Inside a drone's battery pack, a small circuit board must stay put while sprung contacts press it rearward with up to 6 N. That force must not reach the soft pouch cell behind. Design the piece between them; 50,000 a year, rated UL 94 V-0.

Origin on the pack's centreline, y forward, z up, mm. The cell's front is at y 16.1. The board, 22.4 × 7 × 0.8, has its rear face at y 18.0, with components on it, and two 1.3 holes at x ±9.4, z 1.6. Ahead of it the case's front wall has two bosses, 3.6 across, that touch the board's front at y 18.8. Through them go matching 1.3 holes, which open into wells 2.6 across and 0.5 deep, ending at y 19.9. The case is 23.7 × 7.9 inside here, with bevelled upper corners. The cell's tabs, 2 wide at x ±9, run forward along z -3.6 and fold up over the board's front. Two thermistor leads, 0.2 thick, run forward along the cell's lower edge near x -11.3 and end on the board's rear face.

The contacts' push has to turn round and go into the case, so the holder hangs from the case's front wall on two pins. They are 1.2 mm thick, pass board and wall, and are heat-staked into heads 2.4 mm across and 0.5 high, flush in the wells. Each carries 3 N, or 3/1.13 = 2.7 MPa. A head holds 2.3 mm³, so the moulded pin needs 2 mm of extra length to form it.

PA6 V0 meets the fire rating and can be staked. It is injection moulded, with everything standing forward from one plate.

The plate is 0.6 mm thick and lies flat on the cell. Two seats and two ribs, 1.3 mm high, bear on the board and leave its components free between them. The plate's lower corners are cut away outside x 7.5, which lets the tabs and the thermistor's leads by. Its upper corners follow the case's bevels, so it goes in one way up only.

The model, in CadQuery:

```python
"""Board holder. Its pins pass the pack board and the case's front wall and are staked flush, so that the case takes the contacts' push. Drawn as staked; the pack's centreline is at z = 29.7 here."""

from math import radians, tan
import cadquery as cq

DRAFT = 1
BAY_Z = 29.7
BAY_W = 26.2
BAY_H = 10.4
BAY_MOUTH, BAY_DRAFT, BAY_PLAY = -27, 0.55, 0.15
BEVEL = 1.8
PACK_FRONT = 19.9
PACK_WALL = 0.65
CELL_TAB_X = 9
CELL_TAB_W = 2
PACK_BOARD_H = 7
BOARD_T = 0.8
STAND_OFF = 0.45  # of the pack board from the case's front wall, for the solder on the tabs
HOLDER_T, HOLDER_SEAT, HOLDER_PLAY, HOLDER_RIB = 0.6, 1.3, 0.15, 0.8
STAKE_AT = (9.4, 1.6)
STAKE_D = 1.2
STAKE_HEAD = (2.4, 0.5)


def mirrored(half):
    """The whole outline from its half."""
    return [*half, *[(-x, z) for x, z in reversed(half) if x]]


def pack_section(y, inset=0):
    """The right half of the case's outline at y, with its bevelled upper edge, moved in by inset."""
    less = BAY_PLAY + (y - BAY_MOUTH) * tan(radians(BAY_DRAFT)) + inset
    x, low, high = BAY_W / 2 - less, BAY_Z - BAY_H / 2 + less, BAY_Z + BAY_H / 2 - less
    bevel = BEVEL - inset * (1 - tan(radians(22.5)))
    return [(x, low), (x, high - bevel), (x - bevel, high)]


PACK_BOARD_Y = PACK_FRONT - PACK_WALL - STAND_OFF  # the face that carries the contact pads and the lands of the tabs
SEAT_Y = PACK_BOARD_Y - BOARD_T
HOLDER_Y = SEAT_Y - HOLDER_SEAT - HOLDER_T  # the cell's front

(x, low), side, (top_x, top) = pack_section(SEAT_Y, PACK_WALL + HOLDER_PLAY)
rib_x, foot = CELL_TAB_X - CELL_TAB_W / 2 - 0.5, HOLDER_Y + HOLDER_T
notch = BAY_Z - PACK_BOARD_H / 2 + 0.3  # for the tabs and the thermistor's leads

# A plate on the cell's front
plate = (
    cq.Workplane("XZ", origin=(0, HOLDER_Y, 0))
    .polyline(mirrored([(rib_x, low), (rib_x, notch), (x, notch), side, (top_x, top)]))
    .close()
    .extrude(-HOLDER_T)
)

# Two ribs, narrower toward the pack board
ribs = (
    cq.Workplane("ZX", origin=(0, foot, 0))
    .pushPoints([(low + HOLDER_RIB / 2, 0), (top - HOLDER_RIB / 2, 0)])
    .rect(HOLDER_RIB, 2 * rib_x)
    .extrude(SEAT_Y - foot, taper=DRAFT)
)

# A seat for the pack board with its staked pin, as an outline (radius, y)
head, sunk = STAKE_HEAD[0] / 2, PACK_FRONT - STAKE_HEAD[1]
stake = (
    cq.Workplane("XY")
    .polyline([
        (0, foot),
        (head + (SEAT_Y - foot) * tan(radians(DRAFT)), foot),
        (head, SEAT_Y),
        (STAKE_D / 2, SEAT_Y),
        (STAKE_D / 2, sunk),
        (head, sunk),
        (head, PACK_FRONT),
        (0, PACK_FRONT),
    ])
    .close()
    .revolve(360, (0, 0, 0), (0, 1, 0))
)

holder = plate.union(ribs)
for way in (-1, 1):
    holder = holder.union(stake.translate((way * STAKE_AT[0], 0, BAY_Z + STAKE_AT[1])))

result = holder
```
